- Brand badge in the middle of a server door's front. It frames an air opening, which must stay open.
- Datum: centre of a shallow seat across the door's black plastic panel. The seat is 17.0 mm wide and 0.3 mm deep at its sides, with a floor about 2.1 mm thick. It is open at both ends, where a length of 59.4 mm is free.
- A window of 49.6 x 8.8 mm goes through the floor, widened to 11.0 mm over the middle 36.4 mm.
- Four through holes of 2.4 mm lie on a 43 x 14 mm rectangle about the datum. The back is free for tools.
- It may stand up to 2 mm above the panel.
- Brand green. Scratches must not show another colour, and a fingernail must not lift it.
- Indoors, up to 40 °C. Trim under 4 g needs no flame rating.
- 40,000 a year.

The badge is ABS moulded in green right through, so there is no paint to scratch. It weighs about 1.5 g, below the flame-rating limit.

The frame is 59 x 16.6 mm, which leaves 0.2 mm at each side of the seat and covers its open ends. It is 1.8 mm thick, so it stands 1.5 mm proud, with a 0.4 mm chamfer round the front. The border is 4.1 mm wide and leaves an 8.4 mm opening for the air.

Two lips, 1.1 mm thick and 4.5 mm deep, line the long sides of the window. They cover the black cut edge of the floor and fit the wider part of the window with 0.2 mm to spare.

Four 2 mm studs go through the holes and are heat-staked to 3.6 mm heads, which a fingernail cannot lift and which need no loose fasteners. The lips are 36 mm long and end before the stud heads, so the staking tips have room.

The part in CadQuery (millimetres):

```python
"""Badge."""

import math
import cadquery as cq

DEPTH = 30
WALL = 2.5
RIB_DRAFT = 0.6
PANEL_Z = 28.7
PANEL_FALL = 0.021
STUD_D = 2
STAKE_D = 3.6
STAKE_H = 0.8
BADGE_W, BADGE_L, BADGE_T, BADGE_BORDER = 16.6, 59, 1.8, 4.1
BADGE_LIP, BADGE_LIP_H, BADGE_LIP_L = 1.1, 4.5, 36  # the lips stop short of the staking tips
BADGE_STUDS = 14, 43  # apart along x and y


def panel_z(x):
    return PANEL_Z - PANEL_FALL * abs(x)


BADGE_Z = DEPTH - BADGE_T


def stud(length, staked):
    """A heat stake that points to -z through a plate of that thickness: with its head, or as moulded."""
    reach = length if staked else length + 1.08 * STAKE_H * (STAKE_D / STUD_D) ** 2
    stake = cq.Workplane("XY").circle(STUD_D / 2).extrude(-reach, taper=RIB_DRAFT)
    if staked:
        head = cq.Workplane("XY", origin=(0, 0, -length)).circle(STAKE_D / 2).extrude(-STAKE_H)
        stake = stake.union(head)
    return stake


staked = True

opening = BADGE_W - 2 * BADGE_BORDER
badge = (
    cq.Workplane("XY")
    .rect(BADGE_W, BADGE_L)
    .extrude(BADGE_T)
    .edges("|Z")
    .fillet(0.6)
    .cut(cq.Workplane("XY").rect(opening, BADGE_L - 2 * BADGE_BORDER).extrude(BADGE_T))
    .faces(">Z")
    .edges()
    .chamfer(0.4)
)

# lips that line the window
lips = (
    cq.Workplane("XY")
    .rarray(opening + BADGE_LIP, 1, 2, 1)
    .rect(BADGE_LIP, BADGE_LIP_L)
    .extrude(-BADGE_LIP_H, taper=RIB_DRAFT)
)

stake = stud(BADGE_Z - panel_z(BADGE_W / 2) + WALL, staked).val()
studs = cq.Workplane("XY").rarray(*BADGE_STUDS, 2, 2).eachpoint(lambda loc: stake.moved(loc))

result = badge.union(lips).union(studs)
```
